- Job: the floor on which a free coil of cable slides as a robot's base turns 185° each way.
- Datum: middle of the steel plate under the drum. The plate is flat, with a 12 mm drain hole at the datum.
- Eight counterbores, 20 across, are sunk into the plate: four on a radius of 115, four on 163. Cable must not catch in them.
- The cast drum round it is 346 mm across at the floor, and is lowered over the sheet.
- The cable bundle is 30 mm thick and lies within a radius of 150. It weighs a few kilograms.
- Condensed water may run here; it must reach the drain. 4 to 45 °C.
- 60 a year.

Cable jackets rub here on every pan, so the floor should be slippery, unaffected by water and free of edges under the coil. Acetal sheet does that without grease. A 2 mm sheet bridges the 20 mm counterbores under so light a load.

The disc is 340 across, which leaves 3 mm all round in the drum. It covers the four inner counterbores and all but a sliver of the outer four, well beyond the coil's radius of 150. From 20 to 45 °C it grows by about 1 mm across, so it stays flat.

It lies loose, since the drum's wall keeps it in place. Its 12 mm hole matches the drain; if the sheet shifts by its full 3 mm, about 9 mm of the hole still lies over it. A laser cuts both circles from flat sheet.

CAD program (build123d, mm):

```python
"""Glide sheet."""

from functools import cache
from build123d import *

CENTRE = [(0, 0)]
BREATHER = 12
GLIDE_D, GLIDE_THICK = 340, 2  # the harness's coil slides on this sheet
CUT = Mode.SUBTRACT


def rounds(d, z0, z1, spots=CENTRE, plane=Plane.XY, mode=Mode.ADD):
    with Locations(*[plane.location * Pos(x, y, (z0 + z1) / 2) for x, y in spots]):
        Cylinder(d / 2, abs(z1 - z0), mode=mode)


@cache
def make_ring(bore, outer, z0, z1):
    """A plain ring from z0 to z1, or a cylinder if bore is 0."""
    with BuildPart() as ring:
        rounds(outer, z0, z1)
        if bore:
            rounds(bore, z0, z1, mode=CUT)
    return ring.part


result = make_ring(BREATHER, GLIDE_D, 0, GLIDE_THICK)
```
